Position lights sit on the front arms of a drone, one above and one below each tube. This part holds one LED strip and spreads its light.

- Arm: 16 mm tube. It is free from 50 to 156 mm from the aircraft's centreline.
- Strip: 92 mm long, 8 mm wide, self-adhesive, 12 V and 0.9 W. Its nine lamps stand 2 mm high and 10 mm apart. A socket at the inboard end is 5.6 mm wide and reaches 3.8 mm above the strip's underside.
- The plug enters from the inboard end, and the strip must be replaceable.
- Two 2.5 mm cable ties hold the upper and lower lights of an arm together round the tube.
- Single lamps should not show as bright dots.
- Outdoors, dry, in propeller wash. 160 a year.

White sintered nylon lets light through and scatters it, so one piece is both housing and diffuser. The roof over the lamps is 1.2 mm thick, as are the side walls.

The roof stands 10 mm above the lamps, so that they don't show as bright dots. A roof 2.8 mm above them would clear the socket, but with lamps 10 mm apart the direct light on it is nearly nine times as strong over a lamp as midway between two: (1 + 5²/2.8²)²/2 = 8.8. The nylon can't even that out. At 10 mm the difference is below a tenth. This puts the top of the housing 22.7 mm from the tube's axis. The propeller blades pass 36 mm from that axis, so the housing has room. The ties' loop round both lights is 111 mm, too long for the present 140 mm ties, so the designer who chooses the ties is asked for 200 mm ones.

The high roof doesn't help the side walls, which stand 4.3 mm from the lamps' centre line. At 2.5 mm above the lamps, the direct light on them is twice as strong beside a lamp as midway between two: (1 + 5²/(4.3² + 2.5²))²/2 = 2.0. The difference falls below a tenth only from 8 mm above the lamps. Up to that height, 19.5 mm from the tube's axis, the side and end walls are painted black outside. The roof and the top 3.2 mm of the walls stay white and give the light.

The underside is cut to the tube's 16 mm diameter. The housing therefore sits astride the arm, and the ties only have to pull it down. It is 11 mm wide and 96 mm long, which leaves about 10 mm of the free tube, most of it for the plug and its lead.

The strip slides in through a mouth in the inboard end, 8.6 mm wide and 4.8 mm high. That gives 0.3 mm at each side of the strip and 1 mm over the socket. Behind the mouth the channel is 12 mm high. A 1.6 mm wall closes the inboard end above the mouth, where the first lamps would otherwise be seen bare over the socket. Another closes the outboard end. The floor under the strip is 1.5 mm at its thinnest, over the top of the tube. Rounded upper edges give the ties a smooth path.

The part in build123d (millimetres):

```python
"""Light housing. A white diffuser that saddles the arm tube; the strip slides in from its inner end.

x runs outboard from that end, which lies 56 mm from the aircraft's centreline; z runs from the tube's axis towards the roof.
The side and end walls are painted black outside, up to z = 19.5.
"""

import math
from build123d import *

TUBE_D = 16
LIGHT_L = 96
LIGHT_W = 11
LIGHT_TOP = 22.7  # the roof's underside is 10 mm above the lamps, which evens out their light
STRIP_W = 8
STRIP_Z = 9.5
MOUTH_H = 4.8  # passes the strip's socket
WALL = 1.6
SEAM = 0.3
BASE = (Align.CENTER, Align.CENTER, Align.MIN)
CUT = Mode.SUBTRACT
X = Vector(1, 0, 0)


def outline(points, plane=Plane.XY):
    """A closed outline through (u, v) or (u, v, corner radius)."""
    corners = []
    for k, p in enumerate(points):
        here, radius = Vector(*p[:2]), p[2] if len(p) > 2 else 0
        a, b = ((Vector(*points[j % len(points)][:2]) - here).normalized() for j in (k - 1, k + 1))
        half = math.radians(a.get_angle(b)) / 2
        run = radius / math.tan(half)
        corners.append((here + a * run, here + (a + b).normalized() * (radius / math.sin(half) - radius),
                        here + b * run) if radius else (here,))
    edges = []
    for corner, following in zip(corners, corners[1:] + corners[:1]):
        if len(corner) == 3:
            edges.append(Edge.make_three_point_arc(*corner))
        edges.append(Edge.make_line(corner[-1], following[0]))
    return plane * Face(Wire(edges))


def both_sides(half):
    """The points of one side, followed by their mirror images."""
    return [*half, *((-p[0], *p[1:]) for p in reversed(half))]


def beside(x):
    """The cross plane at x, whose sketch axes are y and z."""
    return Plane.YZ.offset(x)


def slab(x0, x1, y0, y1, z0, z1, mode=Mode.ADD):
    with Locations(((x0 + x1) / 2, (y0 + y1) / 2, (z0 + z1) / 2)):
        Box(abs(x1 - x0), abs(y1 - y0), abs(z1 - z0), mode=mode)


def rods(starts, way, d, length, mode=Mode.ADD):
    """Round bosses, or holes with mode CUT, from each start along way."""
    with Locations(*(Plane(Vector(*p), z_dir=way) for p in starts)):
        Cylinder(d / 2, length, align=BASE, mode=mode)


with BuildPart() as housing:
    extrude(outline(both_sides([(LIGHT_W / 2, 5), (LIGHT_W / 2, LIGHT_TOP, 1.2)]), beside(0)), LIGHT_L, dir=X)
    rods([(0, 0, 0)], X, TUBE_D, LIGHT_L, CUT)
    slab(WALL, LIGHT_L - WALL, -STRIP_W / 2 - SEAM, STRIP_W / 2 + SEAM, STRIP_Z, LIGHT_TOP - 1.2, CUT)
    slab(0, WALL, -STRIP_W / 2 - SEAM, STRIP_W / 2 + SEAM, STRIP_Z, STRIP_Z + MOUTH_H, CUT)

result = housing.part
```
